Cover for the elbow motor of a robot arm; quantity 3,000 a year.

Datum is the elbow's axis: y along it toward the motor's end, x forward, z up. The motor is 90 square as far as y 94, then 56 round to y 136. Two plugs, 21 and 15 wide, leave its rear part toward +x at y 110, z ±11, and their leads carry on forward. The aluminium housing ends at y 30, with a lip inside the cover up to y 50. Its M5 threads open in the lip's surface at (x −66.5, y 40, z 0), (−66.5, 40, 56) and (−14, 40, 108.5), square to it, and a rubber washer 12 across and 1.5 thick is glued round each. Below z −42 the housing falls away, and the cover may run on to y −20.

It sees knocks, oil mist and motor heat, and it swings with the arm, so it mustn't rattle. It must slide off along y, past the plugged-in leads.

The cover has to slide off along y, so that is also the direction of draft. It is an injection-moulded box in PC-ABS V0 with 3 mm walls, about 134 × 226 mm and 168 deep.

Its end wall is at y 145 inside, 9 mm beyond the motor. A broad bevel, with a narrower one along each of its edges, runs round that end and stiffens it; the wall is about 4 mm thick there. The other end is open and stops 1 mm short of the housing at y 31, except along the bottom, where it runs on to y −20 and closes the gap under the motor.

The leads leave through a notch in the front wall, 54 mm wide at its closed end and open toward the housing. With the notch open, the cover comes off without unplugging anything. Its sides lean 3.5°, so that the mould's halves close cleanly there.

Three M5 holes, drilled in a jig, lie over the lip on the back and top. The wall stands 1.2 mm off the lip, so the screws squeeze the rubber washers by a fifth, and the cover doesn't rattle on it.

The model, in FreeCAD:

```python
"""Elbow cover."""

import math

import FreeCAD as App
import Part
from FreeCAD import Vector

DRAFT = math.tan(math.radians(1.2))
SHUT_OFF = math.tan(math.radians(3.5))  # the lean of an edge along which the two halves of a mould or die close on each other
SHELL = 3


def spot(axis, at, u=0, v=0):
    """The point at that place along an axis; u and v are the other two coordinates, in the order x, y, z."""
    return Vector(*{"X": (at, u, v), "Y": (u, at, v), "Z": (u, v, at)}[axis])


def corners(points, inset=0):
    """Corners (u, v, radius), counterclockwise and convex, moved inward by inset: one point for a sharp corner, three along the arc of a round one."""
    flat = [complex(*p[:2]) for p in points]
    found = []
    for before, here, after, point in zip(flat[-1:] + flat[:-1], flat, flat[1:] + flat[:1], points):
        come, go = (here - before) / abs(here - before), (after - here) / abs(after - here)
        turn = math.atan2((go / come).imag, (go / come).real)
        left = 1j * (come + go) / abs(come + go)
        here += left * inset / math.cos(turn / 2)
        arc = [here]
        if point[2:]:
            radius = point[2] - inset
            reach = radius * math.tan(turn / 2)
            arc = [here - come * reach, here + left * radius * (1 / math.cos(turn / 2) - 1), here + go * reach]
        found.append([(p.real, p.imag) for p in arc])
    return found


def outline(axis, at, points, inset=0):
    """A wire of lines and corner radii, square to an axis."""
    arcs = [[spot(axis, at, *p) for p in arc] for arc in corners(points, inset)]
    edges = []
    for arc, following in zip(arcs, arcs[1:] + arcs[:1]):
        if len(arc) == 3:
            edges.append(Part.Arc(*arc).toShape())
        edges.append(Part.LineSegment(arc[-1], following[0]).toShape())
    return Part.Wire(edges)


def pad(axis, points, start, end):
    """Extrudes an outline along an axis."""
    return Part.Face(outline(axis, start, points)).extrude(spot(axis, end - start))


def drafted(axis, points, parting, *stations, inset=0, draft=DRAFT):
    """Lofts an outline with draft away from the parting. A station is a place and its further inset, as at a bevelled edge."""
    return Part.makeLoft([outline(axis, at, points, inset + more + abs(at - parting) * draft) for at, more in stations], True, True)


def shell_body(points, start, end, bevel, wall=0):
    """A moulded cover along y, or with wall the room in it; its closed end has a broad bevel with soft edges."""
    return drafted("Y", points, start, (start, 0), (end - bevel - 4 - wall / 2, 0), (end - bevel + 2 - wall / 2, 2),
                   (end - 2 - wall, bevel * 0.7), (end - wall, bevel * 0.7 + 4), inset=wall)


ELBOW_SEAM = 30
ELBOW_COVER = [(-72, -112, 44), (62, -112, 44), (62, 50, 40), (18, 114, 24), (-46, 114, 24), (-72, 82, 30)]
ELBOW_COVER_Y = (-20, 148)


def cover_screw(x, z, y, angle, rim):
    """On the drafted wall of a moulded cover, square to it."""
    wall = App.Placement(Vector(x, y, z), App.Rotation(Vector(0, 1, 0), 90 - angle))
    lean = App.Rotation(Vector(1, 0, 0), -math.degrees(math.atan(DRAFT)))
    return wall * App.Placement(Vector(0, 0, (rim - y) * DRAFT), lean)


COVER_HOLE = Part.makeCylinder(5.5 / 2, SHELL + 2, Vector(0, 0, -SHELL - 1))
ELBOW_COVER_SCREWS = [(-72, 0, ELBOW_SEAM + 10, 180), (-72, 56, ELBOW_SEAM + 10, 180), (-14, 114, ELBOW_SEAM + 10, 90)]
WIRE_NOTCH, WIRE_NOTCH_HALF = (20, 126), 27  # for the elbow motor's wires


def elbow_cover_body(wall=0):
    return shell_body(ELBOW_COVER, *ELBOW_COVER_Y, 14, wall)


def elbow_cover_cutouts():
    mouth, end = WIRE_NOTCH
    mouth_half = WIRE_NOTCH_HALF + (end - mouth) * SHUT_OFF
    return [
        pad("X", [(-30, -46), (ELBOW_SEAM + 1, -42), (ELBOW_SEAM + 1, 150), (-30, 150)], -110, 100),
        pad("X", [(mouth, -mouth_half), (end, -WIRE_NOTCH_HALF, 10), (end, WIRE_NOTCH_HALF, 10), (mouth, mouth_half)], 50, 100),
    ]


part = elbow_cover_body().cut(elbow_cover_body(SHELL))
for cutout in elbow_cover_cutouts():
    part = part.cut(cutout)
for screw in ELBOW_COVER_SCREWS:
    part = part.cut(COVER_HOLE.transformed(cover_screw(*screw, ELBOW_COVER_Y[0]).toMatrix()))

result = part
Part.show(result)
```
